Body of a three-jaw pneumatic gripper, 64 mm across, 1,000 a year, at most 200 g. Heights run from the jaw face, radii from the axis.

- Jaws: three at 120°, 3 mm stroke. Flange 13.93 × 5.93 mm, centred at height 7.6; neck 7.8 wide. Each tilts with 13.1 Nm.
- Wedge, entering from the face: 18.9 mm hub moving between heights 1.7 and 12.4, 8 mm arms to radius 15.1, whose hooks, slanted 30° from the axis, move the jaws; sealed 13.94 mm stem.
- Piston: for a 40 mm cylinder, 8 bar, 5.2 mm stroke. A 20 mm recess in its front takes the open stop.
- Rear cover at height 28.5: 39.9 mm spigot, six M3 screws at radius 27.5.
- Centre cover: 29.9 mm disc, rear face at 1.4, three M2.5 screws at radius 11.9.
- Robot: three M5 screws at radius 28.5, midway between jaws. Air at radius 24.5, 18° either side of one; M5 side fittings.
- Two switch brackets: 10.5 mm high, flat seats at radius 29.5, M3 screws 13.2 apart.

The 200 g limit rules out steel, so I take 7075 aluminium, turned from bar and milled from both faces and the sides. At this volume a casting die would not pay, and the bores must be machined anyway.

The jaws run directly in T-slots, 14 × 6 mm behind 4.6 mm lips. Hard anodising gives the slots a wearing face. It takes part of the 0.07 mm play, which the cut size allows for.

The wedge is guided twice: at its hub in a 19 mm well, and at its stem in a 14 mm bore. The wall between well and cylinder is only 3.7 mm and must also hold the stem seal. A 19 mm boss therefore carries the bore 1.9 mm into the cylinder, for 2.9 mm of guide behind the seal. The same boss stops the piston. Ahead of the seal the bore is 0.2 mm wider, so the stem never bears on the thin wall there. That 0.6 mm wall takes only the seal's thrust, about 50 N at 8 bar, which bends it at about 10 MPa.

Sloping flats and open pockets between the jaws let M4 screws go in from the front as well.

CAD program (CadQuery, mm):

```python
"""Housing."""

import math
import cadquery as cq

M2_5, M3, M5 = (2.5, 0.45), (3, 0.5), (5, 0.8)
edge_break = 0.3
jaw_angles = (330, 90, 210)
mount_angles = (270, 30, 150)
bracket_angles = (330, 210)
port_side = 270
body_d, body_h = 64, 28.5
body_r = body_d / 2
rim_chamfer = 0.5
flat_r, flat_angle = 25.5, 33  # the three sloping flats
slot_w, lip_h = 8.5, 4.6
lip_chamfer = 0.4  # clears the radius at the root of the jaw's flange
guide_w, guide_h = 14, 6
guide_top = lip_h + guide_h
recess_d, recess_h = 30, 1.4
well_d, well_h = 19, 12.6  # its three lands between the slots guide the wedge's hub
arm_room_r, arm_room_corner = 17.5, 3.2
stem_bore, wall_t = 14, 3.7
cylinder_d, cylinder_lead = 40, 0.7  # the mouth is wider than the free quad ring
floor_z = well_h + wall_t
boss_d, boss_h, boss_chamfer = 19, 1.9, 0.2  # draws the stem's guide out into the cylinder, and stops the piston
boss_z = floor_z + boss_h  # the guide lies where a hook's force crosses the axis; one jaw stalled at 6 bar puts 20 to 25 MPa on it
wide_groove = 1.9
stem_groove_d, stem_seal_wall = 16.5, 0.6  # the seal lies ahead of the guide and keeps dirt from it
seal_wall_bore = stem_bore + 0.2  # clear of the stem: a single loaded jaw bears on guide and hub alone
stem_seal_z = well_h + stem_seal_wall + wide_groove / 2
seal_lead = 30  # degrees, on the ends that are pushed through a seal and on the cylinder's mouth
mount_r, mount_pocket_w, mount_pocket_h = 28.5, 8, 11.5
mount_thread = 9
mouth_chamfer, mouth_depth, mouth_runout, ledge_r = 0.4, 0.6, 9.2, 31.5  # chamfers round a mounting pocket
mouth_from, mouth_to = (r / math.sin(math.radians(flat_angle)) for r in (mount_r - flat_r, body_r + 0.5 - flat_r))  # up the slope
locator_d, locator_h, locator_r, locator_angles = 4, 5, 27.5, (12, 168)  # H7 for ISO 2338 dowels
port_spread = 18
close_port, open_port = (port_side - port_spread, 14.8), (port_side + port_spread, 22.8)  # angle, height
port_seat_d, port_seat_r = 9, 31.3
port_thread, port_depth = 5.5, 7.5
passage_d, passage_r = 2, 24.5
riser_d, riser_r, riser_h = 3, 18.3, 2.6  # from the closing port up into the cylinder
cover_screw_r = 27.5
cover_screw_spread = 22
cover_screw_angles = [a + way * cover_screw_spread for a in jaw_angles for way in (-1, 1)]
cover_screw_thread, cover_screw_depth = 6.2, 7.2
dowel_d = 3
dowel_angle = 90
dowel_seat, dowel_seat_h = dowel_d - 0.01, 5  # press fit for an m6 pin, which is also shut in at both ends
lid_screw_r = 11.9
lid_screw_thread = 5.2
lid_screw_depth = 6.2
seat_r, bracket_z = 29.5, 19.1
bracket_h = 10.5
seat_play = 0.25
bracket_pitch = 13.2
bracket_thread = 7
bracket_depth = 8
switch_way_d, switch_way_r = 12, 35.6  # groove for the switch and its lead
MIN_Z = (True, True, False)


def polar(r, angle, z=0):
    return r * math.cos(math.radians(angle)), r * math.sin(math.radians(angle)), z


def radial(angle, r=0, z=0):
    """The plane that faces outward at that angle: its x runs round the body, its y along the axis."""
    return cq.Plane(polar(r, angle, z), polar(1, angle + 90), polar(1, angle))


def leaning(angle, r, z, lean):
    """A radial plane that leans outward toward the rear."""
    normal = polar(math.cos(math.radians(lean)), angle, -math.sin(math.radians(lean)))
    return cq.Plane(polar(r, angle, z), polar(1, angle + 90), normal)


def lead(length):
    """How far a seal's lead-in of that length steps off the radius."""
    return length * math.tan(math.radians(seal_lead))


def groove(r, root_d, z, width):
    """The four corners of a seal groove, in rising order."""
    return [(r, z - width / 2), (root_d / 2, z - width / 2), (root_d / 2, z + width / 2), (r, z + width / 2)]


def tapped_hole(places, thread, length, depth):
    """The tool for tapped holes that go down from the points of a workplane."""
    d, pitch = thread
    core = places.circle((d - pitch) / 2).extrude(-depth)
    return places.circle(d / 2).extrude(-length).union(core)


def pocket_mouth():
    """The tool for the chamfers on both sides of a mounting pocket; they run out toward the face."""
    x = mount_pocket_w / 2 + mouth_chamfer

    def runout(angle, side):
        dx, dy, _ = polar(mouth_runout, angle)
        return side * (x - mouth_runout + dx), mouth_from - dy

    outer = (
        cq.Workplane("XY")
        .moveTo(*runout(45, 1))
        .threePointArc(runout(22.5, 1), (x, mouth_from))
        .lineTo(x, mouth_to)
        .lineTo(-x, mouth_to)
        .lineTo(-x, mouth_from)
        .threePointArc(runout(22.5, -1), runout(45, -1))
        .close()
        .val()
    )
    inner = outer.offset2D(-mouth_depth, "intersection")[0].translate(cq.Vector(0, 0, -mouth_depth))
    return cq.Solid.makeLoft([outer, inner])


c = edge_break
housing = (
    cq.Workplane("XZ")
    .polyline([
        (recess_d / 2 + c, 0), (body_r - rim_chamfer, 0), (body_r, rim_chamfer), (body_r, body_h - c), (body_r - c, body_h),
        (cylinder_d / 2 + lead(cylinder_lead), body_h), (cylinder_d / 2, body_h - cylinder_lead), (cylinder_d / 2, floor_z),
        (boss_d / 2, floor_z), (boss_d / 2, boss_z), (stem_bore / 2 + boss_chamfer, boss_z), (stem_bore / 2, boss_z - boss_chamfer),
        *groove(stem_bore / 2, stem_groove_d, stem_seal_z, wide_groove)[:0:-1], (seal_wall_bore / 2, well_h + stem_seal_wall),
        (seal_wall_bore / 2, well_h + c), (seal_wall_bore / 2 + c, well_h), (well_d / 2, well_h), (well_d / 2, recess_h + c), (well_d / 2 + c, recess_h),
        (recess_d / 2, recess_h), (recess_d / 2, c)])
    .close()
    .revolve(360, (0, 0, 0), (0, 1, 0))
)
rear = cq.Workplane("XY", origin=(0, 0, body_h))

# T-slots, and room for the wedge's arms behind them
half = [(slot_w / 2 + c, 0), (slot_w / 2, c), (slot_w / 2, lip_h - lip_chamfer), (slot_w / 2 + lip_chamfer, lip_h),
        (guide_w / 2, lip_h), (guide_w / 2, guide_top)]
arm_room = (
    cq.Workplane("XY", origin=(arm_room_r / 2, 0, guide_top))
    .box(arm_room_r, slot_w, well_h - guide_top, centered=MIN_Z)
    .edges("|Z")
    .fillet(arm_room_corner)
)
for a in jaw_angles:
    slot = cq.Workplane(radial(a)).polyline(half + [(-x, y) for x, y in half[::-1]]).close().extrude(body_r)
    housing = housing.cut(slot)
for a in jaw_angles:
    housing = housing.cut(arm_room.rotate((0, 0, 0), (0, 0, 1), a))

# Sloping flats and mounting pockets
for a in mount_angles:
    housing = housing.cut(cq.Workplane(leaning(a, flat_r, 0, flat_angle)).box(body_d, body_h, body_r, centered=MIN_Z))
pocket_middle = body_r + mount_pocket_w / 2  # the pockets run out through the rim
housing = housing.cut(
    cq.Workplane("XY")
    .polarArray(pocket_middle, mount_angles[0], 360, 3)
    .slot2D(2 * (pocket_middle - mount_r) + mount_pocket_w, mount_pocket_w)
    .extrude(mount_pocket_h)
)
mouth = pocket_mouth()
for a in mount_angles:
    housing = housing.cut(cq.Workplane(obj=cq.Solid.makeCone(
        mount_pocket_w / 2 + mouth_chamfer, mount_pocket_w / 2 - mouth_chamfer, 2 * mouth_chamfer, cq.Vector(*polar(mount_r, a)))))
    housing = housing.cut(cq.Workplane(obj=mouth.moved(cq.Location(leaning(a, flat_r, 0, flat_angle)))))
    ledge = cq.Workplane(leaning(a, ledge_r, mount_pocket_h, flat_angle))
    housing = housing.cut(ledge.box(mount_pocket_w, mount_pocket_w / 2, 1, centered=MIN_Z))
housing = housing.cut(tapped_hole(
    rear.pushPoints([polar(mount_r, a) for a in mount_angles]), M5, mount_thread, body_h - mount_pocket_h))

# Bracket seats and the switches' ways
for a in bracket_angles:
    seat = radial(a, seat_r, bracket_z)
    housing = housing.cut(cq.Workplane(seat).box(body_d, bracket_h + seat_play, body_r - seat_r, centered=MIN_Z))
    housing = housing.cut(tapped_hole(
        cq.Workplane(seat).rarray(bracket_pitch, 1, 2, 1), M3, bracket_thread, bracket_depth))
housing = housing.cut(
    rear.pushPoints([polar(switch_way_r, a) for a in bracket_angles])
    .circle(switch_way_d / 2)
    .extrude(-(body_h - guide_top))
)

# Side ports, each with a passage to the rear face
for angle, z in (close_port, open_port):
    port = radial(angle, port_seat_r, z)
    housing = housing.cut(cq.Workplane(port).circle(port_seat_d / 2).extrude(body_r - port_seat_r))
    housing = housing.cut(tapped_hole(cq.Workplane(port), M5, port_thread, port_depth))
    housing = housing.cut(rear.pushPoints([polar(passage_r, angle)]).circle(passage_d / 2).extrude(-(body_h - z)))
housing = housing.cut(
    cq.Workplane(radial(close_port[0], port_seat_r, close_port[1])).circle(passage_d / 2).extrude(-(port_seat_r - riser_r)))
housing = housing.cut(
    cq.Workplane("XY", origin=polar(riser_r, close_port[0], floor_z)).circle(riser_d / 2).extrude(-riser_h))

# Screw and dowel holes of both covers and of the robot side
for a in mount_angles:
    lid_screw = cq.Workplane(cq.Plane(polar(lid_screw_r, a, recess_h), (1, 0, 0), (0, 0, -1)))
    housing = housing.cut(tapped_hole(lid_screw, M2_5, lid_screw_thread, lid_screw_depth))
housing = housing.cut(tapped_hole(
    rear.pushPoints([polar(cover_screw_r, a) for a in cover_screw_angles]), M3, cover_screw_thread, cover_screw_depth))
housing = (
    housing.copyWorkplane(rear)
    .pushPoints([polar(cover_screw_r, dowel_angle)])
    .cskHole(dowel_seat, dowel_d + 2 * c, 90, dowel_seat_h)
)
housing = (
    housing.copyWorkplane(rear)
    .pushPoints([polar(locator_r, a) for a in locator_angles])
    .cskHole(locator_d, locator_d + 2 * c, 90, locator_h)
)

result = housing
```
